Inside the turbine housing, a small arm turns the ring that swings a turbocharger's vanes. Datum is the crank axis. The arm sits on, and is welded to, the spigot of a 316 stainless steel shaft: 6.4 mm round for the first 2 mm, then 1 mm with two flats 5.3 mm apart, parallel to the arm. Its underside runs on a bush with a 10 mm collar. At 12.7 mm from the axis, the ring's slot takes a 6.2 mm round end, which turns and slides there.

The arm swings 40°. Beyond the open end stands a 3 mm peg, 8.3 mm from the axis and 32° past where the arm's centreline stops; don't touch it within the stroke. If the vanes jam, the shaft delivers 3 N·m. The arm lives in exhaust gas at about 600 °C. Quantity is 20,000 a year, and price matters.

Jammed vanes put 3000 / 12.7 = 236 N on the tip, so the neck is the place to size. A parallel neck 3 mm wide would see about 400 MPa near the boss. This one tapers with the moment, from 4.8 mm wide at 5 mm out to about 3.5 mm at its waist, and holds near 160 MPa throughout. It meets the peg 7° after the stroke ends.

The shape suits metal injection moulding at 20,000 a year: 3 mm thick, a flat underside and 3 mm radii where the neck joins boss and tip. The eye is round for 2 mm, and its flats fill only the top 1 mm, where the weld to the shaft goes.

The material is HK30, a heat-resistant 25 Cr 20 Ni steel that welds to the shaft and expands like it. Its yield strength falls to about 170 MPa at 600 °C, only some 6% above the neck's 160 MPa. The neck should still bear a full jam when hot, since a rectangular section gives way right through only at 1.5 times the moment that starts it yielding, but a weak batch could take a slight bend. Get the moulder's yield figure for 600 °C before the mould is cut; if it is below 160 MPa, the neck must be wider, as the spigot's length fixes the arm's thickness. 0.5 mm more all along brings the stress down to about 130 MPa, and the neck then meets the peg 5° after the stroke ends.

CAD program (CadQuery, mm):

```python
"""Inner arm."""

from math import acos, cos, degrees, radians, sin
import cadquery as cq


def polar(radius, angle, about=(0, 0)):
    return about[0] + radius * cos(radians(angle)), about[1] + radius * sin(radians(angle))


ARM_EYE_D, ARM_EYE_W, KEY_L = 6.5, 5.4, 1  # its two flats lie within the weld; the hot spigot is round below them
ARM_L, ARM_T, ARM_EDGE = 12.7, 3, 0.2
ARM_BOSS_D, ARM_TIP_D, ARM_BLEND = 8, 6.2, 3
NECK_ROOT_D, NECK_END_D = 6.5, 2
ROOT_L = ARM_T - KEY_L
SLANT = degrees(acos((NECK_ROOT_D - NECK_END_D) / 2 / ARM_L))


def blend(end_d, neck_d, x, side):
    """The blend from a round end to the neck: its points on the end, midway and on the neck."""
    turn = side * degrees(acos((neck_d / 2 + ARM_BLEND) / (end_d / 2 + ARM_BLEND)))
    centre = polar(end_d / 2 + ARM_BLEND, SLANT + turn, (x, 0))
    return [polar(ARM_BLEND, SLANT + 180 + t, centre) for t in (turn, turn / 2, 0)]


def keyed(d, width, length):
    """An eye for the shaft, with its two flats."""
    flats = cq.Workplane("XY").rect(d + 1, width).extrude(length)
    return cq.Workplane("XY").circle(d / 2).extrude(length).intersect(flats)


boss, boss_mid, root = blend(ARM_BOSS_D, NECK_ROOT_D, 0, -1)
tip, tip_mid, end = blend(ARM_TIP_D, NECK_END_D, ARM_L, 1)


def below(point):
    """The same point on the other side of the x axis."""
    return point[0], -point[1]


arm = (
    cq.Workplane("XY")
    .moveTo(*boss)
    .threePointArc(boss_mid, root)
    .lineTo(*end)
    .threePointArc(tip_mid, tip)
    .threePointArc((ARM_L + ARM_TIP_D / 2, 0), below(tip))
    .threePointArc(below(tip_mid), below(end))
    .lineTo(*below(root))
    .threePointArc(below(boss_mid), below(boss))
    .threePointArc((-ARM_BOSS_D / 2, 0), boss)
    .close()
    .extrude(ARM_T)
    .faces(">Z").edges().fillet(ARM_EDGE)
    .cut(keyed(ARM_EYE_D, ARM_EYE_W, ARM_T))
    .cut(cq.Workplane("XY").circle(ARM_EYE_D / 2).extrude(ROOT_L))
)

result = arm
```
